A mobile robot's navigation computer has to sit directly above its motor driver, because the base has floor space for only one of them. Design the piece that carries the computer. Positions are from the centre of the mounting face, x across and y fore and aft.

- Mounting face: flat steel with tapped M4 holes at x ±112, y ±24.
- Driver beneath: 152 mm wide over its flanges, 76 mm deep and 31 mm high, centred at y = 7. It needs air above it.
- Computer on top: 0.95 kg, 20 W, no fan of its own, 76 mm deep and 52 mm high, with 4.5 mm flange holes at x ±84, y ±25. It is fitted and removed from above.
- A deck closes the space 121 mm above the mounting face.
- A fan blows down from that deck.
- 1,500 a year.

The computer must bridge the driver, so I bend a hat from one strip of 2.28 mm aluminium 5052: two feet, two uprights and a top. Laser cutting and four bends need no tool of their own at 1,500 a year, and this alloy bends without cracking.

The uprights stand 200 mm apart inside, which clears the 152 mm driver. The top's underside is 44 mm up, so 13 mm of air remains above the driver. With the sheet and the computer the stack reaches 98 mm, well under the deck at 121 mm.

The strip is 76 mm deep, like both cases. Its ends are open, so air passes between them. Seven slots, 48 x 8 mm, open the computer's underside to that air.

The feet have 4.5 mm holes over the M4 threads. The top has four 5.4 mm holes for pressed-in M4 nuts, because nobody can hold a loose nut under it once the driver is in place.

CAD program (CadQuery, mm):

```python
"""Electronics tray."""

import cadquery as cq

SHEET = 2.28
CLEAR = {3: 3.4, 4: 4.5, 5: 5.5, 6: 6.6}
CLINCH_HOLE = {3: 4.2, 4: 5.4, 6: 8.7}
TRAY_H = 44
TRAY_HALF = 100


def both(x, y):
    return [(-x, y), (x, y)]


def four(x, y, y0=0):
    return both(x, y0 - y) + both(x, y0 + y)


TRAY_FEET = four(112, 24)
COMPUTER_FEET = four(84, 25)

end = TRAY_FEET[-1][0] + 9
tray = (
    cq.Workplane("XZ")
    .moveTo(0, TRAY_H)
    .lineTo(TRAY_HALF - SHEET, TRAY_H)
    .tangentArcPoint((TRAY_HALF, TRAY_H - SHEET), relative=False)
    .lineTo(TRAY_HALF, 2 * SHEET)
    .tangentArcPoint((TRAY_HALF + 2 * SHEET, 0), relative=False)
    .lineTo(end, 0)
    .lineTo(end, SHEET)
    .lineTo(TRAY_HALF + 2 * SHEET, SHEET)
    .tangentArcPoint((TRAY_HALF + SHEET, 2 * SHEET), relative=False)
    .lineTo(TRAY_HALF + SHEET, TRAY_H - SHEET)
    .tangentArcPoint((TRAY_HALF - SHEET, TRAY_H + SHEET), relative=False)
    .lineTo(0, TRAY_H + SHEET)
    .mirrorY()
    .extrude(38, both=True)
)

tray = tray.copyWorkplane(cq.Workplane("XY"))
for spots, d in ((TRAY_FEET, CLEAR[4]), (COMPUTER_FEET, CLINCH_HOLE[4])):
    tray = tray.pushPoints(spots).circle(d / 2).extrude(TRAY_H + SHEET, combine="cut")
tray = tray.rarray(18, 1, 7, 1).slot2D(48, 8, 90).extrude(TRAY_H + SHEET, combine="cut")

result = tray
```
